- Meters natural gas for the smaller flame of a burner and aims it up a mixing tube.
- Output wanted: about 11 kW, with 16 mbar at the jet.
- Datum: top face of the brass holder that it screws into.
- Holder: M8 × 0.75 internal thread, 10 mm deep, over a 7.25 mm gas bore.
- Mixing tube: 24 mm throat starting at +60. The gas should leave 2 to 3 throat diameters before it, within 0.5 mm of the axis.
- A spanner reaches in from the side, between the datum and +7.
- Air shutter: turns on the holder's M14 × 1.5 outer thread and rises round the injector to +7, with 12.4 mm inside its own thread. It is wound down below the datum for the spanner.
- Clean, dry gas; warm air around it.
- 1,500 a year, and other gases would need another bore.

A 2.7 mm hole has 5.7 mm². Gas of 0.68 kg/m³ leaves at 69 m/s under 16 mbar, and with a discharge coefficient of 0.82 that is 1.16 m³/h, or 11 kW.

The injector is turned from 10 mm brass hexagon. The jet is drilled in the same chucking as the thread, which keeps it on the axis. A 5 mm hole from below, 11 mm deep, brings the gas up with over three times the jet's area, and its drill point funnels the gas into the last 4 mm.

The hexagon is 5 mm high, inside the spanner's 7 mm, and its 11.5 mm across corners passes through the shutter's 12.4 mm. A short nose tapers from 9 to 7 mm and puts the outlet at +8, which is 52 mm or 2.2 throat diameters before the throat. The 8 mm shank has a 1.5 mm relief under the hexagon, so it seats squarely. For another gas only the last drill changes, and with it the figure stamped on the hexagon.

Without a mark, nothing on the part would show its bore. The larger flame's injector has the same thread and outside but a 3.8 mm jet, and in this holder it would pass twice the gas, about 22 kW. So 2.7 is stamped on a flat of the hexagon, in figures 2 mm high and 0.2 mm deep.

The part in OpenSCAD (millimetres):

```openscad
// Small injector.

$fn = 96;

JET_THREAD = [8, 0.75];
RELIEF_W = 1.5;
RELIEF_PITCHES = 0.75;
JET_AF = 10;
JET_HEX = 5;
JET_NOSE = 3;
JET_SHANK = 8;
JET_BORE = 5;
JET_DRILLED = 11;
NOSE_D = 9;
TIP_D = 7;
SMALL_JET = 2.7;
STAMP_SIZE = 2.8;  // this font size gives figures 2 mm high
STAMP_DEPTH = 0.2;

// Figure outlines, in font units
EM = 2048;
ASCENT = 1854;
DESCENT = 434;
FIGURE_ADVANCE = 1303;
POINT_ADVANCE = 651;
STAMP_W = 2 * FIGURE_ADVANCE + POINT_ADVANCE;

eps = 0.01;

jet = SMALL_JET;
tip = JET_HEX + JET_NOSE;

// Hexagon bar with flats toward y.
module hexagon(af, z0, z1) {
    translate([0, 0, z0])
        cylinder(d = af / cos(30), h = z1 - z0, $fn = 6);
}

// Length of a 118 degree drill point.
function point(d) = d / 2 / tan(59);

module drilled(d, depth) {
    rotate_extrude()
        polygon([
            [0, -eps],
            [d / 2, -eps],
            [d / 2, depth],
            [0, depth + point(d)]
        ]);
}

// Threaded end below a shoulder at z = 0: relief, thread, chamfer.
module stub(size, length, relief) {
    r = size[0] / 2;
    root = r - RELIEF_PITCHES * size[1];
    rotate_extrude()
        polygon([
            [0, eps],
            [root, eps],
            [root, -relief],
            [r, -relief],
            [r, -(length - r + root)],
            [root, -length],
            [0, -length]
        ]);
}

module nose() {
    rotate_extrude()
        polygon([
            [0, JET_HEX - eps],
            [NOSE_D / 2, JET_HEX - eps],
            [NOSE_D / 2, JET_HEX],
            [TIP_D / 2, tip],
            [0, tip]
        ]);
}

// Quadratic curve from a to c, without its first point.
function curve(a, b, c, n = 8) = [
    for (i = [1 : n])
        let (t = i / n)
            (1 - t) * (1 - t) * a + 2 * t * (1 - t) * b + t * t * c
];

// Two smoothly joined curves from a to d, with control points b and c.
function bend(a, b, c, d) =
    concat(curve(a, b, (b + c) / 2), curve((b + c) / 2, c, d));

module figure_2() {
    polygon(concat(
        [[1098, 170], [1098, 0], [150, 0], [150, 170]],
        bend([150, 170], [265, 289], [662, 690], [713, 748]),
        bend([713, 748], [810, 857], [887, 1008], [887, 1081]),
        bend([887, 1081], [887, 1200], [720, 1350], [586, 1350]),
        bend([586, 1350], [491, 1350], [280, 1284], [160, 1217]),
        [[160, 1421]],
        bend([160, 1421], [282, 1470], [494, 1520], [582, 1520]),
        bend([582, 1520], [814, 1520], [1090, 1288], [1090, 1094]),
        bend([1090, 1094], [1090, 1002], [1021, 837], [930, 725]),
        bend([930, 725], [905, 696], [637, 419], [393, 170])
    ));
}

module decimal_point() {
    translate([219, 0])
        square([211, 254]);
}

module figure_7() {
    polygon([
        [168, 1493],
        [1128, 1493],
        [1128, 1407],
        [586, 0],
        [375, 0],
        [885, 1323],
        [168, 1323]
    ]);
}

// The bore's figure, on the flat toward -y: the larger flame's injector fits the same holder
module stamp() {
    translate([0, -JET_AF / 2 + STAMP_DEPTH, JET_HEX / 2])
        rotate([90, 0, 0])
            linear_extrude(STAMP_DEPTH + eps)
                scale(STAMP_SIZE / EM)
                    translate([-STAMP_W / 2, -(ASCENT - DESCENT) / 2]) {
                        figure_2();
                        translate([FIGURE_ADVANCE, 0])
                            decimal_point();
                        translate([FIGURE_ADVANCE + POINT_ADVANCE, 0])
                            figure_7();
                    }
}

module injector() {
    difference() {
        union() {
            hexagon(JET_AF, 0, JET_HEX);
            nose();
            stub(JET_THREAD, JET_SHANK, RELIEF_W);
        }
        translate([0, 0, -JET_SHANK])
            drilled(JET_BORE, JET_DRILLED);
        cylinder(d = jet, h = tip + eps);
    }
}

difference() {
    injector();
    stamp();
}
```
